One part must tie a servo's motor, gear pins and output shaft together, with centres within 0.06 mm. Datum: body centre on the case's shoulder, Z toward the gears. The case's recess is eight-sided, 38 × 18.5 mm, up to Z 5, its corners cut by 4.4 mm for the case screws at X ±17.6, Y ±7.7; the lid above centres on this part.

- X 9.75: motor below, 4 mm pilot, M1.6 screws at Y ±5.5, 3.5 mm pinion at Z 1.8 to 3.8. Above it stands a fixed 2 mm pin; its gear starts at Z 8.2 and has a 6.6 mm recess down to Z 4.1. The gear's 15.1 mm wheel turns at Z 4.1 to 5.7.
- X 0.75: fixed pin in a 5 mm bush, 160 N. Its 15.7 mm wheel, Z 2.5 to 3.5, meshes with the motor pinion and enters from the side.
- X -10: bearing 4 × 10 × 3, top at Z 2, 160 N. Above it the output's 17.1 mm wheel turns, from Z 6.3. Below, a potentiometer at Z -6.9, screwed at radius 7.3, 60° and 250°.
- Circuit board at Z -18.8.

50,000 a year.

If one tool forms all the seats, the centres repeat from part to part, so this is a single moulding in PA6-GF30.

The floor is 2 mm thick and rests on the shoulder. The bearing sits in its plane, in a cup that reaches just below, so its load goes straight out to the case.

The upper pin has to stand over the spinning pinion. A post 6.2 mm across and 6.2 mm high bridges it and grips the pin 2.6 mm deep. A window 2.2 mm high lets the 1 mm wheel reach the pinion; one slide forms it. The post tapers by 3° and clears the gear's recess by 0.3 mm.

Two end rims rise 1.4 mm past the seam to centre the lid. Between them is a gap of 16.6 mm, through which the 15.7 mm wheel slides in. Play of 0.15 mm a side is bridged by crush ribs.

Below hang a tube and two bosses for the potentiometer and two legs for the board, one with a peg that locates it.

CAD program (CadQuery, mm):

```python
"""Gear deck. Carries motor, potentiometer, pins and the lower bearing; its underside is on z = 0."""

import math
import cadquery as cq

CASE_L = 40
CASE_W = 20.5
BOTTOM_H = 11.5
SHELL_H = 17
DRAFT = 0.5
SCREW_X, SCREW_Y = 17.6, 7.7
REGISTER, REGISTER_CUT, REGISTER_R = 1, 4.4, 2.5  # eight-sided register of all case parts: wall, corner, radius
ROOM_CUT = 5.5  # octagon's default corner; this part's outline takes REGISTER_CUT instead
REGISTER_PLAY, LEAD_IN, INNER_R = 0.15, 0.3, 0.5  # the play, on each side, takes the mouldings' scatter and swelling
RIB, RIB_X, RIB_Y, RIB_CRUSH = (1.5, 0.8), 13.2, 3.8, 0.04  # eight crush ribs bridge that play and centre each register
REGISTER_GAP = 5.6  # the rim breaks off where the output gear comes near the wall
UPPER_REBATE = 5
DECK_T, RIM_LAP, RIM_D = 2, 1.4, (15.2, 15.8)  # the rims' insides, round the output and round the motor
RIM_GAP_X = (-7.4, 9.2)  # the first gear slides in between the rims
PIP_D, PIP_H, PIP_AT = 0.7, 0.3, 1.6  # the gear cover seats on the shell and crushes a pip beside each screw
POST_D, POST_H, POST_DRAFT, POST_GRIP = 6.2, 6.2, 3, 2.6  # bridges the motor pinion
WINDOW_X, WINDOW_W, WINDOW_H = -0.95, 3, 2.2
CUP_D, CUP_FLOOR, POT_TUBE_D = 13.4, 1.2, 8.6  # round the lower bearing and the coupler
LEG_D, LEG_DRAFT, LEGS = 2.6, 1, [(-8, -6.9), (-1, 6.9)]  # the board is soldered lying on these and the motor's end cap
PEG_D = 1.2
PEG_H = 0.8
TIP_ROOM = 0.3


class Gear:
    def __init__(self, module, teeth, shift, width):
        self.module = module
        self.teeth = teeth
        self.shift = shift
        self.width = width

    @property
    def pitch_r(self):
        return self.module * self.teeth / 2

    @property
    def tip_r(self):
        return self.pitch_r + self.module * (1 + self.shift)


SHIFT = 0.4
MOTOR_PINION, WHEEL_1 = Gear(0.3, 9, SHIFT, 2), Gear(0.3, 51, -SHIFT, 1)
PINION_1 = Gear(0.3, 11, SHIFT, 3.9)
PINION_3, OUTPUT = Gear(0.5, 10, SHIFT, 6.9), Gear(0.5, 33, -SHIFT, 4)
STUB_3 = (5.4, 2.3)
PRESS, BREAK = 0.02, 0.15
GEAR_ROOM = 0.6
PIN_D = 2
BUSH_D = 5
BUSH_PRESS = 0.04
DECK_BUSH_FLANGE = (6.5, 0.4)
SEAT_PLAY, CRUSH, CRUSH_R, CRUSH_RIBS = 0.04, 0.1, 0.3, 8  # moulded seats; ribs grip the bearings
LOWER_BEARING = (4, 10, 3)
RING_T, RELIEF = 0.7, 0.2  # a bearing ring's wall; a shoulder's relief over the other ring
COUPLER_H = 4.2
MOTOR_L = 18
MOTOR_BOSS = (4, 1.2)
MOTOR_CAP = (4, 0.8)
MOTOR_SCREW_Y = 5.5
MOTOR_SCREW_HOLE = 1.8
POT_BUSH = (6, 1.2)
POT_FLOAT = 0.3
POT_EAR_R = 7.3
POT_EAR_ANGLES = (250, 60)
POT_BOSS_D = 3.4
POT_PILOT = 1.3
BOARD_T = 1
OUTPUT_X = -10
MIDDLE_X = OUTPUT_X + OUTPUT.pitch_r + PINION_3.pitch_r
MOTOR_X = MIDDLE_X + WHEEL_1.pitch_r + MOTOR_PINION.pitch_r
TOP_Z = BOTTOM_H + SHELL_H
DECK_Z = TOP_Z - UPPER_REBATE
GEAR_1_Z = DECK_Z + DECK_T + DECK_BUSH_FLANGE[1]
GEAR_3_Z = GEAR_1_Z + PINION_1.width
WHEEL_3_Z = GEAR_3_Z + PINION_3.width - STUB_3[1]
OUTPUT_Z = WHEEL_3_Z - GEAR_ROOM - OUTPUT.width
LOWER_BEARING_Z = DECK_Z + DECK_T - LOWER_BEARING[2]
TANG_Z = LOWER_BEARING_Z - RELIEF
COUPLER_Z = TANG_Z - COUPLER_H
POT_Z = COUPLER_Z - POT_FLOAT - POT_BUSH[1]
BOARD_Z = DECK_Z - MOTOR_L - MOTOR_CAP[1] - BOARD_T
CORNERS = [(sx, sy) for sx in (-1, 1) for sy in (-1, 1)]
PIPS = [(sx * (SCREW_X - PIP_AT / math.sqrt(2)), sy * (SCREW_Y - PIP_AT / math.sqrt(2))) for sx, sy in CORNERS]
POT_EARS = [(POT_EAR_R * math.cos(math.radians(angle)), POT_EAR_R * math.sin(math.radians(angle))) for angle in POT_EAR_ANGLES]


def level(z):
    return cq.Workplane("XY", origin=(0, 0, z))


def lean(height, angle=DRAFT):
    return height * math.tan(math.radians(angle))


def octagon(inset, cut=ROOM_CUT):
    """An eight-sided plan, inset from the case's outside, that leaves the corners for the case screws."""
    more = inset - REGISTER
    return (
        cq.Sketch()
        .rect(CASE_L - 2 * inset, CASE_W - 2 * inset)
        .vertices()
        .chamfer(cut - more * (2 - math.sqrt(2)))
        .reset()
        .vertices()
        .fillet(REGISTER_R - more)
        .reset()
    )


def discs(d, z, points, height, taper=0):
    return level(z).pushPoints(points).circle(d / 2).extrude(height, taper=taper)


def register(inset=0.0):
    """The outline of the shell's rebates and the gear cover's recess, drawn in by inset."""
    return octagon(REGISTER + inset, REGISTER_CUT)


def register_ribs(z, height):
    sunk = REGISTER - RIB_CRUSH + RIB[1] / 2
    sides = level(z).rarray(2 * RIB_X, CASE_W - 2 * sunk, 2, 2).slot2D(*RIB).extrude(height)
    ends = level(z).rarray(CASE_L - 2 * sunk, 2 * RIB_Y, 2, 2).slot2D(*RIB, 90).extrude(height)
    return sides.union(ends)


def register_gaps(x, z, height):
    """Gaps on both sides of the axis at x, and at the nearer end."""
    return (
        level(z)
        .moveTo(x, 0)
        .rect(REGISTER_GAP, CASE_W)
        .extrude(height)
        .union(level(z).moveTo(math.copysign(CASE_L / 2, x), 0).rect(CASE_W, REGISTER_GAP).extrude(height))
    )


def bearing_seat(size, z):
    ribs = (
        cq.Workplane("XY", origin=(OUTPUT_X, 0, z))
        .polarArray((size[1] - CRUSH) / 2 + CRUSH_R, 0, 360, CRUSH_RIBS)
        .circle(CRUSH_R)
        .extrude(size[2])
    )
    return discs(size[1] + SEAT_PLAY, z, [(OUTPUT_X, 0)], size[2]).cut(ribs)


def deck_window(length=CASE_W):
    """The way across the post through which the first wheel reaches the motor pinion; it widens toward +Y."""
    reach = length + POST_D / 2
    grown = lean(reach)
    return (
        cq.Workplane("XZ", origin=(MOTOR_X + WINDOW_X - WINDOW_W / 2, -POST_D / 2, DECK_T))
        .moveTo(0, WINDOW_H / 2)
        .rect(WINDOW_W, WINDOW_H)
        .workplane(offset=-reach)
        .moveTo(0, (WINDOW_H + grown) / 2)
        .rect(WINDOW_W + 2 * grown, WINDOW_H + grown)
        .loft()
    )


output, middle, motor = [(OUTPUT_X, 0)], [(MIDDLE_X, 0)], [(MOTOR_X, 0)]
rim_top, under_gear = UPPER_REBATE + RIM_LAP, OUTPUT_Z - DECK_Z - GEAR_ROOM
shoulder, pot, board = LOWER_BEARING_Z - DECK_Z, POT_Z - DECK_Z, BOARD_Z + BOARD_T - DECK_Z

# Floor and two end rims, with crush ribs for shell and cover
deck = level(0).placeSketch(register(REGISTER_PLAY)).extrude(rim_top, taper=DRAFT)
for d, centre in zip(RIM_D, (output, motor)):
    deck = deck.cut(discs(d, DECK_T, centre, rim_top, taper=-DRAFT).edges("<Z").fillet(INNER_R))
rim_gap = (
    cq.Workplane("XZ")
    .polyline(
        [
            (RIM_GAP_X[0], DECK_T),
            (RIM_GAP_X[1], DECK_T),
            (RIM_GAP_X[1] + lean(rim_top, 3), DECK_T + rim_top),
            (RIM_GAP_X[0] - lean(rim_top, 3), DECK_T + rim_top),
        ]
    )
    .close()
    .extrude(CASE_W / 2, both=True)
)
deck = (
    deck.cut(rim_gap)
    .cut(discs(2 * (OUTPUT.tip_r + TIP_ROOM), under_gear, output, RIM_LAP))
    .cut(register_gaps(OUTPUT_X, under_gear, RIM_LAP))
    .union(register_ribs(0, rim_top))
    .union(discs(PIP_D, rim_top, PIPS, PIP_H, taper=math.degrees(math.atan(PIP_D / 4 / PIP_H))))
)

# What hangs under the floor: the bearing's cup, tube and bosses for the potentiometer, and the board's legs
ears = [(OUTPUT_X + x, y) for x, y in POT_EARS]
deck = (
    deck.union(discs(CUP_D, 0, output, shoulder - CUP_FLOOR, taper=DRAFT))
    .union(discs(POT_TUBE_D, 0, output, pot, taper=DRAFT))
    .union(discs(POT_BOSS_D, 0, ears, pot, taper=DRAFT))
    .union(discs(LEG_D, 0, LEGS, board, taper=LEG_DRAFT))
    .union(discs(PEG_D, board, LEGS[:1], -PEG_H, taper=POST_DRAFT))
    .cut(discs(POT_PILOT, pot, ears, DECK_T - pot))
)

# The lower bearing sits in the plane of the floor, which leads its load straight into the shell
deck = (
    deck.cut(bearing_seat(LOWER_BEARING, shoulder))
    .cut(discs(LOWER_BEARING[1] + 2 * LEAD_IN, DECK_T, output, -LEAD_IN - CRUSH, taper=45))
    .cut(discs(LOWER_BEARING[1] - 3 * RING_T, shoulder, output, -RELIEF))
    .cut(discs(POT_BUSH[0] + SEAT_PLAY, pot, output, shoulder - pot, taper=DRAFT))
    .cut(discs(POT_BUSH[0] + 2 * LEAD_IN, pot, output, 2 * LEAD_IN, taper=45))
)

# Seat of the deck bush
deck = (
    deck.cut(discs(BUSH_D - BUSH_PRESS, 0, middle, DECK_T))
    .cut(discs(BUSH_D + 2 * LEAD_IN, DECK_T, middle, -2 * LEAD_IN, taper=45))
)

# Post over the motor pinion; the motor's pilot is tight and closed all round
deck = (
    deck.union(discs(POST_D, DECK_T, motor, POST_H, taper=POST_DRAFT))
    .cut(deck_window())
    .cut(discs(MOTOR_BOSS[0] - PRESS, 0, motor, DECK_T + WINDOW_H))
    .cut(discs(MOTOR_BOSS[0] + 2 * LEAD_IN, 0, motor, 2 * LEAD_IN, taper=45))
    .cut(discs(PIN_D - PRESS, DECK_T + POST_H, motor, -POST_GRIP))
    .cut(discs(PIN_D + 2 * BREAK, DECK_T + POST_H, motor, -2 * BREAK, taper=45))
    .cut(discs(MOTOR_SCREW_HOLE, 0, [(MOTOR_X, -MOTOR_SCREW_Y), (MOTOR_X, MOTOR_SCREW_Y)], DECK_T))
)

result = deck
```
